This plate closes a lapping machine's cabinet from below and carries its drive. Datum: spindle axis, x right, y back.

- It lies on four rails with inner faces at ±529 mm, and on two closed beams, 60 mm wide, at x = ±215. Corner posts begin at ±522 both ways.
- Four pillars on M12 studs: x = ±215, y = -150 and 240; at most 3.6 kN each, a quarter of 1,450 kg.
- Motor, 35 kg, on four M10 bolts: x = -458 and -318, y = 125 and 369.
- Belt guard, M6: x = -330 and -215, y = 463.
- Two tensioner blocks, 20 x 40 mm: x = -248, y = 167 and 327. A slurry tank stands front left.
- The reducer fills x = -170 to 113, y = 120 to 440. For removal it sinks 100 mm through the floor, then moves 62 mm right and 85 mm back. A cover, on M6 at x = ±150, y = 98 and 538, shuts that way.
- 60 a year.

The pillars are screwed onto their studs from above, because the beams under the pillars are closed and no nut can be reached there. So the plate itself holds the threads. At 15 mm thick it gives an M12 stud 14 mm of thread, more than its diameter.

I laser-cut the outline and the opening from mild steel. The tapping holes, down to 5 mm for M6, are too small to laser cleanly through 15 mm, so I drill and tap them while the plate is still loose, then weld it into the frame and paint it. It measures 1,100 mm square, which puts 21 mm on each rail. The corners are notched to clear the posts by 2 mm.

The pillars stand over the middle of the beams, so their load goes straight down and does not bend the plate.

The opening is 356 x 420 mm, from y = 108 to 528. Moved right and back, the reducer reaches x = 175 and y = 525, so it passes with 3 mm to spare on both sides. The cut edges are broken 0.3 mm for the hands that work there.

The model, in CadQuery:

```python
"""Floor plate. Notched round the posts, it lies on all four rails and closes the cabinet from below."""

import cadquery as cq

EDGE_BREAK = 0.3  # on the cut edges of sheet and plate that a hand meets


def corners(a, b, x=0, y=0):
    return [(x - a, y - b), (x + a, y - b), (x + a, y + b), (x - a, y + b)]


TUBE = 60
POST_AT = 552
FLOOR, FLOOR_T, FLOOR_NOTCH = 1100, 15, POST_AT - TUBE / 2 - 2
PILLARS = corners(215, 195, 0, 45)
WELL = (356, 420, 20)
WELL_Y = 318
WELL_SCREWS = corners(150, 220, 0, WELL_Y)
MOTOR_X = -388
MOTOR_Y = 247
SLIDE_BOLTS = corners(70, 122)
DRIVE_GUARD_FOOT = 26
BELT_GUARD_Y = (374, 450)
BELT_GUARD_SCREWS = [(x, BELT_GUARD_Y[1] + DRIVE_GUARD_FOOT / 2) for x in (-330, -215)]

plate = (
    cq.Workplane("XY")
    .box(FLOOR, 2 * FLOOR_NOTCH, FLOOR_T, centered=(True, True, False))
    .union(cq.Workplane("XY").box(2 * FLOOR_NOTCH, FLOOR, FLOOR_T, centered=(True, True, False)))
    .edges("|Z")
    .fillet(5)
)

well = (
    cq.Workplane("XY")
    .center(0, WELL_Y)
    .rect(WELL[0], WELL[1])
    .extrude(FLOOR_T)
    .edges("|Z")
    .fillet(WELL[2])
)

# Chamfers the outline and the opening on both faces. Holes for screws follow, and stay square.
plate = plate.cut(well).faces("|Z").edges().chamfer(EDGE_BREAK)

result = (
    plate.faces(">Z")
    .workplane(origin=(0, 0, FLOOR_T))
    .pushPoints(BELT_GUARD_SCREWS + WELL_SCREWS)
    .hole(6)
    .pushPoints(PILLARS)
    .hole(12)
    .pushPoints([(MOTOR_X + x, MOTOR_Y + y) for x, y in SLIDE_BOLTS])
    .hole(10)
)
```
